A small arm keeps its hand level through two parallelograms, and this link joins them at the elbow. Datum: the elbow axis; sideways positions are measured to the right of the arm's middle plane.

It turns on an M4 screw, inside a slot in the main arm from 8.4 to 13.4. The slot ends 14 from the axis, slanting to 10 at its right side, and that end is bevelled by 3.6 at the arm's back. The rear rod pivots 35 behind and 17 above the axis, and lies from 13.3 to 17.8. The front rod pivots 10 ahead and 17.5 above, and lies from 8.3 to 12.8. Both rods have 4.05 holes for M4 screws and pull or push with up to 2 N.

The forearm's right face is at 3.4. The main arm is up to 14 deep. It swings from 50 degrees back to level ahead, and then lies straight behind the elbow, under this link. 500 a year.

The front rod lies in the same plane as the slot, so the link cannot be a flat plate. The main plate is 4.4 thick and runs in the arm's slot with 0.3 on each side. The front eye steps inwards, to between 4.7 and 8.1, so the front rod passes beside it with 0.2 play. A 3 mm rib along the top ties that step to the plate.

The underside is arched. When the main arm lies level behind the elbow, its upper edge is about 6 above the axis, while the arch is at 9 by 17 mm back. A straight-edged triangle would hit it. Within about 12 mm of the axis the arch is lower than that edge, but there the slot and its bevel make room. The least gap is about 0.7, at the bevel's upper corner, 13.5 mm back.

The elbow eye is bored 4.05 and turns. The other two have 3.4 pilots in which the M4 screws form their thread and sit fast. Those threads are only 3 to 4 mm long, so lock nuts must hold the joints. PLA, printed on its right face with support under the front eye, is ample for 2 N.

The part in CadQuery (millimetres):

```python
"""Triangle."""

import math
import cadquery as cq

PIVOT_PILOT, PIVOT_HOLE = 3.4, 4.05  # a pivot's M4 screw forms its own thread in the piece that holds it, and is fast there; only the drilled eye has play
LEAD_IN = 0.4
REAR_EYE, FRONT_EYE = (35, 17), (-10, 17.5)
EYE_R = 5.7
TRIANGLE_Y, TRIANGLE_LUG_Y = (8.7, 13.1), (4.7, 8.1)
TRIANGLE_HUB_R, TRIANGLE_STEP = 6.3, [(-6.3, 1), (-0.5, 23)]
TRIANGLE_ARCH = [(6.3, 0), (17, 9), (REAR_EYE[0], REAR_EYE[1] - EYE_R)]
TRIANGLE_RIB, TRIANGLE_BEVEL = 3, 3


def polar(r, angle, about=(0, 0)):
    return about[0] + r * math.cos(math.radians(angle)), about[1] + r * math.sin(math.radians(angle))


def side(y):
    """An upright plane at y, with x to the back and z up."""
    return cq.Workplane("XZ", origin=(0, y, 0))


def level(z):
    return cq.Workplane("XY", origin=(0, 0, z))


RIGHT = (0, 1, 0)

low, high = TRIANGLE_STEP
top = REAR_EYE[1] + EYE_R
triangle = (
    side(TRIANGLE_Y[0])
    .moveTo(*TRIANGLE_ARCH[0])
    .threePointArc(TRIANGLE_ARCH[1], TRIANGLE_ARCH[2])
    .threePointArc((REAR_EYE[0] + EYE_R, REAR_EYE[1]), (REAR_EYE[0], top))
    .lineTo(*high)
    .lineTo(*low)
    .lineTo(-TRIANGLE_HUB_R, 0)
    .threePointArc((0, -TRIANGLE_HUB_R), TRIANGLE_ARCH[0])
    .close()
    .extrude(-(TRIANGLE_Y[1] - TRIANGLE_Y[0]))
)

# the front eye steps aside for the front rod
lug_t = TRIANGLE_LUG_Y[1] - TRIANGLE_LUG_Y[0]
lug = (
    side(TRIANGLE_LUG_Y[0])
    .polyline([polar(EYE_R, 225, FRONT_EYE), (-5.5, 7.5), (-0.5, 7.5), (3.5, high[1]), (FRONT_EYE[0], FRONT_EYE[1] + EYE_R)])
    .close()
    .extrude(-lug_t)
    .union(side(TRIANGLE_LUG_Y[0]).pushPoints([FRONT_EYE]).circle(EYE_R).extrude(-lug_t))
)
web = (
    side(TRIANGLE_LUG_Y[0])
    .polyline([(-4.5, 7.5), (-0.5, 7.5), (3.5, high[1] - 0.1), (-0.4, high[1] - 0.1)])
    .close()
    .extrude(-(TRIANGLE_Y[0] - TRIANGLE_LUG_Y[0]))
)
rib = (
    level(top - TRIANGLE_RIB)
    .polyline([(2, TRIANGLE_LUG_Y[0]), (5, TRIANGLE_LUG_Y[0]), (REAR_EYE[0] - EYE_R, TRIANGLE_Y[0]), (2, TRIANGLE_Y[0])])
    .close()
    .extrude(TRIANGLE_RIB)
)
triangle = triangle.union(web).union(lug).union(rib)

# the step is bevelled on the right
step = cq.Plane(origin=(low[0], TRIANGLE_Y[1], low[1]), xDir=RIGHT, normal=(high[0] - low[0], 0, high[1] - low[1]))
bevel = (
    cq.Workplane(step)
    .workplane(offset=TRIANGLE_HUB_R)
    .polyline([(-TRIANGLE_BEVEL, 0), (0, 0), (0, -TRIANGLE_BEVEL)])
    .close()
    .extrude(top)
)
triangle = triangle.cut(bevel)

# each pivot's hole has a lead-in at its left mouth
for eye, d, y in (((0, 0), PIVOT_HOLE, TRIANGLE_Y[0]), (REAR_EYE, PIVOT_PILOT, TRIANGLE_Y[0]), (FRONT_EYE, PIVOT_PILOT, TRIANGLE_LUG_Y[0])):
    triangle = triangle.copyWorkplane(side(y)).pushPoints([eye]).cskHole(d, d + 2 * LEAD_IN, 90)

result = triangle
```
